On the shaft end of a ball screw, a bearing's inner ring has to be held 6 mm away from the screw's shoulder. We need the piece between them, 1,000 a year.

The journal is 10 mm h5. With the shoulder as datum, the shoulder's face reaches out to 15.2 mm diameter, but the ball track runs out through it and takes about 25 mm² of the face, so it isn't a full ring. At 6 mm lies the inner ring, 21 mm across, with a 0.3 mm chamfer at its bore. A fixed nut with a 19.3 mm bore surrounds the gap.

The piece turns with the screw at up to 4,200 rpm. It carries 6,020 N of thrust in each push, on top of the clamping force of a locknut. Any tilt it brings goes straight into the bearing.

The broken shoulder would load the bearing ring unevenly, so this piece has to be stiff and truly parallel. It is turned from C45 bar, and both faces are ground.

The outside is 18 mm. That covers the whole shoulder, offers the inner ring a wide full face, and still leaves 0.65 mm to the fixed nut around it. The bore is 10.1 mm: it slides over the journal, and the bearing, not the spacer, does the centring.

With 0.3 mm chamfers, contact at the shoulder is about 91 mm² before the track's cut and about 66 mm² after it. Thrust alone gives an average of about 91 MPa there and about 41 MPa at the bearing ring. Both leave C45 ample room for the locknut's clamping force.

CAD program (build123d, mm):

```python
"""Spacer."""

from build123d import *

EDGE = 0.3
SPACER_D, SPACER_BORE, SPACER_L = 18, 10.1, 6


def half_section(*corners):
    """Half of a round piece's section from (diameter, z) corners; a third number is a chamfer, or if negative a radius."""
    with BuildSketch() as section:
        Polygon(*[(d / 2, z) for d, z, *_ in corners], align=None)
        for d, z, *size in corners:
            if size:
                (chamfer if size[0] > 0 else fillet)(section.vertices().sort_by_distance((d / 2, z))[0], abs(size[0]))
    return Plane.XZ * section.sketch


with BuildPart() as spacer:
    revolve(half_section(
        (SPACER_BORE, 0, EDGE), (SPACER_D, 0, EDGE), (SPACER_D, SPACER_L, EDGE), (SPACER_BORE, SPACER_L, EDGE)), Axis.Z)

result = spacer.part
```
